- Where: the 7 mm power lead of a servo motor passes the wall of its plastic terminal box. This part keeps water out there.
- Wall: 1.8 mm thick, round hole of 9.4 mm.
- On the lead, inside the box, sits a crimped metal flange, 11 mm across. Its face is 1 mm from the wall's inner face, and a pull of up to 50 N on the lead must reach the wall through it.
- The part is put in from inside the box, before the lead.
- Water jets, IP65; -20 to 40 °C air on a warm motor.
- 20,000 needed each year.

Between the lead and the hole there is a ring (9.4 - 7)/2 = 1.2 mm wide. The sleeve's free wall is 1.5 mm, from a 6.6 mm bore to a 9.6 mm outside, so it is squeezed by a fifth and seals on both faces.

A flange 11 mm across and 1 mm thick fills the space between the wall and the metal flange. It stops the sleeve from being drawn out, and a pull on the lead presses it tighter. The neck is 2 mm long and shows 0.2 mm outside the wall. A 0.3 mm radius on its front edge helps it into the hole.

It is moulded in NBR and parted at the back of the flange, which keeps flash off the two sealing faces of the neck.

The part in CadQuery (millimetres):

```python
"""Cable grommet. At its free size: hole and lead squeeze its wall by a fifth. z = 0 is its outer face; the flange bears on the inside of the box."""

import cadquery as cq

POWER_BOX_WALL = 1.8
GROMMET_D = 9.4
POWER_CABLE_D = 7

GROMMET_NECK, GROMMET_FLANGE_T = POWER_BOX_WALL + 0.2, 1

neck, bore = GROMMET_D / 2 + 0.1, POWER_CABLE_D / 2 - 0.2
grommet = (
    cq.Workplane("XY")
    .circle(neck)
    .extrude(GROMMET_NECK)
    .faces("<Z")
    .edges()
    .fillet(0.3)
    .faces(">Z")
    .workplane()
    .circle(neck + 0.7)
    .extrude(GROMMET_FLANGE_T)
    .faces(">Z")
    .workplane()
    .hole(2 * bore)
)

result = grommet
```
